At the foot of each of a drone's two foam rudders, a rib must take the turning post and pass its torque to the glass skin; eight are needed a year. From the hinge axis at the skin's lower edge, the rudder is 85 mm long and about 16 mm thick near its nose, tapers to a 2 mm trailing edge, and has nose bevels for 25° of swing each way; the skin can close round the rib for 12 mm upward. The 5.9 mm post comes from below on the axis, ends 2 mm under the datum and has a flat 2.4 mm from its centre over the top 14 mm. Fixed structure stands 9 mm ahead of the axis below the datum and 1 mm ahead above it, 20 mm is free below, and a blocked rudder can put 3.2 N m on the post.

The torque enters on a 6 mm post and must leave over a wide skin, so the rib has two zones. The upper 12 mm follows the rudder's section and is bonded inside the skin. The lower 14 mm continues the outline and carries the post.

A 13 mm boss surrounds the post. It stops 1 mm below the datum, because above that the fixed fin comes within 1 mm of the axis. Its 6.5 mm radius clears the structure 9 mm ahead by 2.5 mm.

The hole has a matching flat, which sets the rudder's angle. The flat alone would load the nylon heavily, so the post is also bonded. Over 12.5 mm the glue sees 3,200 / (π × 5.9 × 12.5 × 2.95) = 4.7 MPa at servo stall.

Sintered PA12 gives the blind D-shaped hole directly. A tapered pocket behind the post lightens the rib and leaves a 2 mm floor.

CAD program (CadQuery, mm):

```python
"""Rudder rib. The rudder's foot, which takes the flatted top of its post and hands the torque to the skin.

X runs aft, y up from the skin's lower edge, z to port; the hinge axis stands at x = 159, z = 0."""

from math import copysign, radians, sqrt, tan
import cadquery as cq

WALL = 2  # sintered shells
EDGE_THICK = 0.008  # of the chord

# The fin: a straight-tapered surface along +y, a NACA four-digit section ahead of the hinge line, flat faces behind it
NOSE = (-11, 49)  # x of the leading edge at root and tip
CHORD = (255, 165)  # at root and tip
SPAN = 320
THICK, HINGE = 0.10, 2 / 3  # as shares of the chord

HINGE_GAP, NOSE_LAND, BEVEL_SPARE = 1, 2, 2
RUDDER_PLUG = 12  # the rudder's rib reaches so far into its skin
RUDDER_Y = (RUDDER_PLUG, SPAN - 2)
TRAVEL = 25  # in degrees, to either side
FIN_Z = 56
RUDDER_RIB_H = 14
RUDDER_X = NOSE[0] + HINGE * CHORD[0]
PIVOT_D = 6
POST_TOP, POST_FLAT = FIN_Z - 2, 0.6


def station(y):
    """Leading edge and chord at y."""
    return [root + (tip - root) * y / SPAN for root, tip in (NOSE, CHORD)]


def skin(y, s):
    """A point of the skin: s squared is its share of the chord, and s is negative on the lower side."""
    nose, chord = station(y)
    u = s * s
    half = 5 * THICK * (0.2969 * abs(s) - 0.126 * u - 0.3516 * u**2 + 0.2843 * u**3 - 0.1015 * u**4)
    return cq.Vector(nose + chord * u, y, chord * copysign(half, s))


def edge(y, side):
    """The upper (1) or lower (-1) corner of the trailing edge."""
    nose, chord = station(y)
    return cq.Vector(nose + chord, y, chord * side * EDGE_THICK / 2)


def corners(y):
    """The rudder's section: nose land, upper bevel, trailing edge, lower bevel."""
    sides = []
    for side in (1, -1):
        land = cq.Vector(RUDDER_X + HINGE_GAP, y, side * NOSE_LAND / 2)
        front, back = skin(y, side * sqrt(HINGE)), edge(y, side)
        slope, bevel = (back.z - front.z) / (back.x - front.x), side * tan(radians(TRAVEL + BEVEL_SPARE))
        rise = (front.z + slope * (land.x - front.x) - land.z) / (1 - slope * bevel)
        sides.append([land, land + cq.Vector(rise * bevel, 0, rise), back])
    return sides[0] + sides[1][::-1]


def underside():
    """The plane of the rudder's flat lower face, which is z = 0 of the piece."""
    (*_, back, front, _), (*_, far, _) = (corners(end) for end in RUDDER_Y)
    return cq.Plane(front, back - front, (back - front).cross(far - front))


def blade_section(y):
    """The rudder's section, y from its inner end along its lower face."""
    plane = underside()
    near, far = ([plane.toLocalCoords(p) for p in corners(end)] for end in RUDDER_Y)
    points = [a + (b - a) * ((y - a.y) / (b.y - a.y)) for a, b in zip(near, far)]
    _, shoulder, upper, lower, *_ = points
    points[2] = shoulder + (upper - shoulder) * ((lower.x - shoulder.x) / (upper.x - shoulder.x))  # the trailing edge is square to the lower face
    return cq.Wire.makePolygon([plane.toWorldCoords(p) for p in points], close=True)


foot, top = (blade_section(y) for y in (-RUDDER_PLUG, 0))
plug = cq.Solid.makeLoft([foot, top], True)
base = cq.Solid.extrudeLinear(foot, [], cq.Vector(0, -RUDDER_RIB_H, 0))

lightening = (
    cq.Workplane("XZ", origin=(RUDDER_X, RUDDER_PLUG, 0))
    .polyline([(11, 5.5), (55, 1.5), (55, -1.5), (11, -5.5)])
    .close()
    .extrude(RUDDER_PLUG + RUDDER_RIB_H - WALL)
)

boss = (
    cq.Workplane("XZ", origin=(RUDDER_X, -1, 0))
    .circle(13 / 2)
    .extrude(RUDDER_RIB_H - 0.5)
)

post_section = (
    cq.Sketch()
    .circle(PIVOT_D / 2 + 0.05)
    .push([(PIVOT_D - POST_FLAT + 0.05, 0)])
    .rect(PIVOT_D, PIVOT_D, mode="s")
    .reset()
)
post = (
    cq.Workplane("XZ", origin=(RUDDER_X, POST_TOP - FIN_Z, 0))
    .placeSketch(post_section)
    .extrude(RUDDER_RIB_H)
)

result = (
    cq.Workplane(obj=plug)
    .union(cq.Workplane(obj=base))
    .cut(lightening)
    .union(boss)
    .cut(post)
)
```
